- Lower body half of a palm-sized camera quadcopter; carries arms, boards and battery.
- Datum, mm: body centre, ground z = 0, +y to tail.
- Four arms pivot at x, y = ±17.6: knuckle ⌀7, z 14.6–19.7, bore ⌀3.5. Open on the diagonals, they fold 123° anticlockwise. Measured from the arm, each has a heel at 190–258°, down to z 13, and 0.3 deep notches at 290° and 167°.
- Top shell: seam z 19.9; pivot posts end at z 16.8, for 1.4 × 8 screws.
- Flight board: 24.6 square, front edge notched 7.4 wide and 1.5 deep for the camera, underside z 18.5; screws (−4.9, 10.6), (10.6, −3.6); pins mirrored in x.
- Battery: 19.8 × 8.75, centre z 8.7, front y −13.1, 4 wide barb underneath at y 7.6, down to z 3.0. Key notch in the middle of the top front edge: 1.6 wide, back to y −11.2, down to z 10.8. Thumb ridge underneath from y 12.5 aft, down to z 3.1. Contacts drop in at x ±5.2.
- Heat spreader: 26.3 × 17, z 14.5; 1 W.
- Nose panel: 15 wide, in front of the wall from z 12.3, hooked behind it from z 16.15. Carries the camera: 6 square, lens z 17.25, back y −11.0.
- Loads: 10 N at 15.4 from a pivot; 30 N on the battery.
- 200,000 yearly.

This one piece has to be frame, hinge, spring and battery bay. Injection-moulded ABS can do all four, with one slide from the tail for the bay.

Each lug has a 3.3 mm stub up to z 16.8, which holds an arm upright before the top shell goes on. A collar 1.6 mm high fills the knuckle's underside except where the heel travels, and its two ends are the stops. At 10 N they carry 10 × 15.4 / 2.6 = 59 N.

A 1 mm slit frees the wall round each knuckle, so it springs. Its bump has 30° flanks and drops into the arm's notches. A gusset and a rounded slit end relieve the root.

In the bay's floor, two slits free a tongue 10 mm wide and 9.5 mm long. An eye in it takes the battery's barb, and it bends down, away from the cell. The bay's front wall takes the 30 N push.

Four vents under the ledges and five at the tail move air past the heat spreader.

The part in CadQuery (millimetres):

```python
"""Lower shell."""

import math
import cadquery as cq

HINGE = 17.6  # fold axes, from both centre planes
HINGE_R = HINGE * math.sqrt(2)
FOLD = 123
CORNERS = (45, 135, 225, 315)
WALL = 1.05
DRAFT = 0.6
PLAY = 0.1
BODY = 28.6
INSIDE = 26.5
SEAM_Z = 19.9
BOX_W, BOX_Z, BOX_R, LEDGE_Z = 23.1, 2.8, 0.8, 13.05
DECK_Z, DECK_TOP = 13.55, 14.5
BAY_W, BAY_Z, BAY_END, BAY_R, BAY_DRAFT = 20.8, 3.8, -13.1, 0.6, 0.55
BAY_MOUTH = BODY / 2 + 0.5
CATCH_W, CATCH_ROOT, CATCH_TIP, CATCH_SLIT = 10, 0.5, 10, 0.9  # tongue in the bay's floor, which gives outward
CATCH_EYE_W, CATCH_EYE_L, CATCH_EDGE = 4.6, 3, 8.1
THUMB_W = 14.4  # notch in the bay's floor, ahead of the battery's ridge
KEY_W, KEY_L, KEY_Z = 1, 1.6, 11.1  # rib that refuses an upturned battery
LUG_R, LUG_Z, LUG_TOP = 4.7, 10.8, 12.9
NECK_W, NECK_L, NECK_Z = 5.8, 12, 11.5
NECK_INSIDE, NECK_ROOM = 3.8, 8.5
POCKET_R, SWEEP_PLAY = 3.7, 0.15
PIVOT_D = 3.3
STUB_TOP = 16.8
LEAD_IN = 0.3
COLLAR_END, HEEL = 190, 68  # the knuckle's heel runs between the two ends of a collar on the lug
LEAF_ROOT, LEAF_GAP, LEAF_TOP = -6.6, 1, 19.75  # the curved wall is the detent's spring
LEAF_GUSSET, LEAF_ROOT_R = (2.2, 3), 0.4
BUMP_ANGLE, BUMP_Z, BUMP_TOP = 290, 14.7, 18.6
BUMP_R, BUMP_FLANK, NOTCH_DEPTH, BUMP_PRELOAD = 0.4, 30, 0.3, 0.25  # the leaf holds the open arm with about 25 mN m
BOSS_D = 3
SCREW_BOSSES = ((-4.9, 10.6), (10.6, -3.6))
PIN_BOSSES = tuple((-x, y) for x, y in SCREW_BOSSES)
PIN_D = 1.2
LEDGE_VENTS, LEDGE_VENT_X, LEDGE_VENT = (0, 4), 12.4, (1.2, 3)  # under both sides
TAIL_VENTS, TAIL_VENT_W, TAIL_VENT_Z = (-5.2, -2.6, 0, 2.6, 5.2), 1.4, (15.2, 18.6)
PILOT_D = 1.1
CLEAR_D = 1.5
HEAD_D = 2.7
HEAD_SEAT = 12
NOSE_W = 15
NOSE_SIDE_Z = 16
CAMERA, CAMERA_L = 6, 3.4  # sensor holder
LENS_Z = 17.25
CAMERA_Y = -BODY / 2 - PLAY
CAMERA_BACK = CAMERA_Y + CAMERA_L + 2 * PLAY
ARM_SPLIT = 18.7
ARM_W = 4.8
KNUCKLE_R = 3.5
BOARD_T = 0.8
BOARD_Z = 18.5
BOARD_TOP = BOARD_Z + BOARD_T
CONTACT_X = 5.2
CONTACT_TRAVEL = 1
SLOT_W, PLATE_Y = 2.8, -10.5
FRONT = "XZ"  # its levels count toward the nose


def lean(height, angle=DRAFT):
    return abs(height) * math.tan(math.radians(angle))


def extrude_drafted(plan, wide, narrow, angle=DRAFT, on="XY"):
    """Extrudes the plan, a closed wire, from the level wide to the level narrow, with draft."""
    end = plan.offset2D(-lean(narrow - wide, angle), "intersection")[0]
    levels = [plan.moved(cq.Location((0, 0, wide))), end.moved(cq.Location((0, 0, narrow)))]
    solid = cq.Solid.makeLoft(levels, True)
    return cq.Workplane(obj=solid.moved(cq.Location(cq.Plane.named(on))))


def peg(d, wide, narrow, at=(0, 0), angle=DRAFT):
    """A round post or core pin that has the diameter d at the level wide."""
    radii = (d / 2, d / 2 - lean(narrow - wide, angle))
    low, high = radii if wide < narrow else radii[::-1]
    base = cq.Vector(at[0], at[1], min(wide, narrow))
    return cq.Workplane(obj=cq.Solid.makeCone(low, high, abs(narrow - wide), base))


def rectangle(x0, x1, y0, y1, r=0):
    x0, x1 = sorted((x0, x1))
    y0, y1 = sorted((y0, y1))
    plan = cq.Wire.makePolygon([cq.Vector(*p, 0) for p in ((x0, y0), (x1, y0), (x1, y1), (x0, y1))], close=True)
    return plan.fillet2D(r, plan.Vertices()) if r else plan


def bar(x0, x1, width):
    return rectangle(x0, x1, -width / 2, width / 2)


def square(side, r=0):
    return rectangle(-side / 2, side / 2, -side / 2, side / 2, r)


def polar(r, angle):
    return r * math.cos(math.radians(angle)), r * math.sin(math.radians(angle))


def sector(inner, outer, start, end):
    """A part of a ring, anticlockwise from the angle start to the angle end."""
    middle = (start + end) / 2
    return (
        cq.Workplane()
        .moveTo(*polar(inner, start))
        .lineTo(*polar(outer, start))
        .threePointArc(polar(outer, middle), polar(outer, end))
        .lineTo(*polar(inner, end))
        .threePointArc(polar(inner, middle), polar(inner, start))
        .close()
    )


def at_hinges(part):
    return (
        cq.Workplane()
        .polarArray(HINGE_R, CORNERS[0], 360, len(CORNERS))
        .eachpoint(lambda loc: part.val().moved(loc))
    )


def lower_lug():
    """One corner, about its fold axis: the neck and the round lug."""
    lug = peg(2 * LUG_R, SEAM_Z, LUG_Z).faces("<Z").edges().fillet(0.6)
    return lug.union(extrude_drafted(bar(-NECK_L, 0, NECK_W), SEAM_Z, NECK_Z))


def leaf_gap():
    """The slit that frees the neck's wall and the curved wall from the lug's floor, so that they spring as one leaf."""
    side, end = -NECK_INSIDE / 2, -ARM_W / 2 - SWEEP_PLAY - PLAY
    inner = POCKET_R - LEAF_GAP

    def reach(r, y):
        return math.sqrt(r**2 - y**2)

    plan = (
        cq.Workplane()
        .moveTo(LEAF_ROOT, side)
        .lineTo(-reach(POCKET_R, side), side)
        .threePointArc((0, -POCKET_R), (reach(POCKET_R, end), end))
        .lineTo(LUG_R + 1, end)
        .lineTo(LUG_R + 1, end + LEAF_GAP)
        .lineTo(reach(inner, end + LEAF_GAP), end + LEAF_GAP)
        .threePointArc((0, -inner), (-reach(inner, side + LEAF_GAP), side + LEAF_GAP))
        .lineTo(LEAF_ROOT, side + LEAF_GAP)
        .close()
        .val()
    )
    plan = plan.fillet2D(LEAF_ROOT_R, [v for v in plan.Vertices() if v.X < LEAF_ROOT + 0.001])
    # narrowest at the foot of the bump, where the cores from above and from below meet
    return extrude_drafted(plan, SEAM_Z, BUMP_Z).mirror("XY", (0, 0, BUMP_Z), union=True)


def knuckle_room():
    """What is cored out of a lug from above: what the arm and its heel sweep, and the way of the leads.
    It leaves the collar, whose two ends stop the heel."""
    side = ARM_W / 2 + SWEEP_PLAY
    folded, along = polar(side, FOLD + 90), polar(2 * LUG_R, FOLD)
    sweep = [
        (0, -side),
        (2 * LUG_R, -side),
        (2 * LUG_R, 2 * LUG_R),
        (folded[0] + along[0], folded[1] + along[1]),
        folded,
    ]
    depth = DECK_TOP - LUG_TOP
    beside_collar = (
        cq.Workplane()
        .polyline(sweep)
        .close()
        .offset2D(-lean(SEAM_Z - DECK_TOP), "intersection")
        .extrude(depth)
        .union(sector(1, KNUCKLE_R + PLAY, COLLAR_END, 360).extrude(depth))
        .cut(sector(0.5, KNUCKLE_R, COLLAR_END + HEEL + FOLD - 360, COLLAR_END).extrude(depth))
        .translate((0, 0, LUG_TOP))
    )
    above_leaf = (
        cq.Workplane()
        .box(LUG_R + 1 - LEAF_ROOT, LUG_R + 1, SEAM_Z - LEAF_TOP, centered=False)
        .translate((LEAF_ROOT, -LUG_R - 1, LEAF_TOP))
    )
    sweep_plan = cq.Wire.makePolygon([cq.Vector(x, y, 0) for x, y in sweep], close=True)
    return (
        beside_collar
        .union(extrude_drafted(sweep_plan, SEAM_Z, DECK_TOP))
        .union(peg(2 * (KNUCKLE_R + PLAY), SEAM_Z, DECK_TOP))
        .union(extrude_drafted(bar(-NECK_ROOM, 0, NECK_INSIDE), SEAM_Z, DECK_TOP))
        .union(above_leaf)
    )


def leaf_gusset():
    """Backs the leaf's root, so that it bends over its whole height. The slit's round end runs on up its face."""
    wall = -NECK_INSIDE / 2 - PLAY
    return (
        cq.Workplane("YZ")
        .workplane(offset=LEAF_ROOT + LEAF_ROOT_R)
        .polyline([(wall, DECK_TOP), (wall + LEAF_GUSSET[0], DECK_TOP), (wall, DECK_TOP + LEAF_GUSSET[1])])
        .close()
        .extrude(-WALL - LEAF_ROOT_R)
    )


def detent_wedge(tip, back):
    """A round-tipped wedge that points at the fold axis: the leaf's bump, and the notches that take it."""
    flank = math.radians(BUMP_FLANK)
    apex = tip - BUMP_R * (1 / math.cos(flank) - 1)
    half = (back - apex) / math.tan(flank)
    plan = cq.Wire.makePolygon([cq.Vector(apex, 0, 0), cq.Vector(back, -half, 0), cq.Vector(back, half, 0)], close=True)
    return plan.fillet2D(BUMP_R, [min(plan.Vertices(), key=lambda v: v.X)])


def detent_bump():
    """Moulded as the leaf stands when it is free; the knuckle presses it back. The slope on top leads the arm in."""
    tip = KNUCKLE_R - NOTCH_DEPTH - BUMP_PRELOAD - lean(ARM_SPLIT - BUMP_Z)
    slope = cq.Plane(origin=(KNUCKLE_R - 0.1, 0, BUMP_TOP), xDir=(0, 1, 0), normal=(-1, 0, 0.6))
    return (
        extrude_drafted(detent_wedge(tip, POCKET_R + 0.1), BUMP_Z, BUMP_TOP)
        .cut(cq.Workplane(slope).rect(10, 10).extrude(10))
        .rotate((0, 0, 0), (0, 0, 1), BUMP_ANGLE)
    )


def pivot(end):
    """One half of the pivot; it is narrowest where the lower shell's stub meets the top shell's post."""
    return peg(PIVOT_D + 2 * lean(end - STUB_TOP), end, STUB_TOP)


def pivot_stub():
    return pivot(LUG_TOP).faces(">Z").edges().chamfer(LEAD_IN)


def lug_holes():
    """From below: the screw's seat and its clearance hole."""
    return peg(HEAD_D + 0.3, LUG_Z, HEAD_SEAT).union(peg(CLEAR_D + 0.1, HEAD_SEAT, STUB_TOP))


def bay_mouth():
    return rectangle(-BAY_W / 2, BAY_W / 2, BAY_Z, DECK_Z, BAY_R)


def battery_bay():
    bay = extrude_drafted(bay_mouth(), -BAY_MOUTH, -BAY_END, BAY_DRAFT, FRONT)
    key = rectangle(-KEY_W / 2, KEY_W / 2, KEY_Z, DECK_Z + 1)
    return bay.cut(extrude_drafted(key, -BAY_END, -BAY_END - KEY_L, on=FRONT))


def lower_room():
    """The room above the deck, with the notch for the nose and the openings for the contacts."""
    room = extrude_drafted(square(INSIDE), SEAM_Z, DECK_TOP)
    for width, back, floor in ((NOSE_W, -INSIDE / 2 + 1, NOSE_SIDE_Z), (CAMERA + 2 * PLAY, CAMERA_BACK, LENS_Z - CAMERA / 2)):
        notch = rectangle(-width / 2 - PLAY, width / 2 + PLAY, -BODY / 2 - 1, back)
        room = room.union(extrude_drafted(notch, SEAM_Z, floor))
    for x in (-CONTACT_X, CONTACT_X):
        slot = rectangle(x - SLOT_W / 2, x + SLOT_W / 2, -INSIDE / 2, PLATE_Y + CONTACT_TRAVEL + 0.5)
        room = room.union(extrude_drafted(slot, SEAM_Z, DECK_Z - 0.5))
    return room


def catch_slits():
    """From below: the thumb's notch, the slits that free the catch, and the eye that takes the battery's barb."""
    plans = [rectangle(-THUMB_W / 2, THUMB_W / 2, CATCH_TIP, BODY, 1.2)]
    for side in (-1, 1):
        plans.append(rectangle(side * CATCH_W / 2, side * (CATCH_W / 2 + CATCH_SLIT), CATCH_ROOT, CATCH_TIP + 1, 0.35))
    plans.append(rectangle(-CATCH_EYE_W / 2, CATCH_EYE_W / 2, CATCH_EDGE - CATCH_EYE_L, CATCH_EDGE, 0.3))
    slits = cq.Workplane()
    for plan in plans:
        slits = slits.union(extrude_drafted(plan, BOX_Z, BAY_Z + 0.5))
    return slits


def ledge_vents():
    width, length = LEDGE_VENT
    vents = cq.Workplane()
    for x in (-LEDGE_VENT_X, LEDGE_VENT_X):
        for y in LEDGE_VENTS:
            plan = rectangle(x - width / 2, x + width / 2, y - length / 2, y + length / 2, 0.4)
            vents = vents.union(extrude_drafted(plan, LEDGE_Z, DECK_TOP))
    return vents


def tail_vents():
    vents = cq.Workplane()
    for x in TAIL_VENTS:
        plan = rectangle(x - TAIL_VENT_W / 2, x + TAIL_VENT_W / 2, *TAIL_VENT_Z, 0.5)
        vents = vents.union(extrude_drafted(plan, -BAY_MOUTH, 0.2 - INSIDE / 2, on=FRONT))
    return vents


def board_seats():
    seats = cq.Workplane()
    for at in SCREW_BOSSES + PIN_BOSSES:  # seats of the flight board
        seats = seats.union(peg(BOSS_D, DECK_TOP, BOARD_Z, at))
    for at in PIN_BOSSES:
        seats = seats.union(peg(PIN_D, BOARD_Z, BOARD_TOP, at, 5))
    for at in SCREW_BOSSES:
        seats = seats.cut(peg(PILOT_D + 0.04, BOARD_Z, DECK_TOP, at))
    return seats


def make_lower_shell():
    shell = extrude_drafted(rectangle(-BOX_W / 2, BOX_W / 2, -BODY / 2, BODY / 2), SEAM_Z, BOX_Z)
    shell = shell.faces("<Z").edges().fillet(BOX_R)
    shell = shell.union(extrude_drafted(square(BODY), SEAM_Z, LEDGE_Z))
    shell = shell.union(at_hinges(lower_lug())).cut(at_hinges(knuckle_room()))
    rooms = (battery_bay(), lower_room(), catch_slits(), ledge_vents(), tail_vents())
    shell = shell.cut(cq.Workplane().newObject([room.val() for room in rooms]))
    shell = shell.union(at_hinges(leaf_gusset())).cut(at_hinges(leaf_gap()))
    shell = shell.union(at_hinges(pivot_stub())).union(at_hinges(detent_bump()))
    shell = shell.cut(at_hinges(lug_holes()))
    return shell.union(board_seats())


result = make_lower_shell()
```
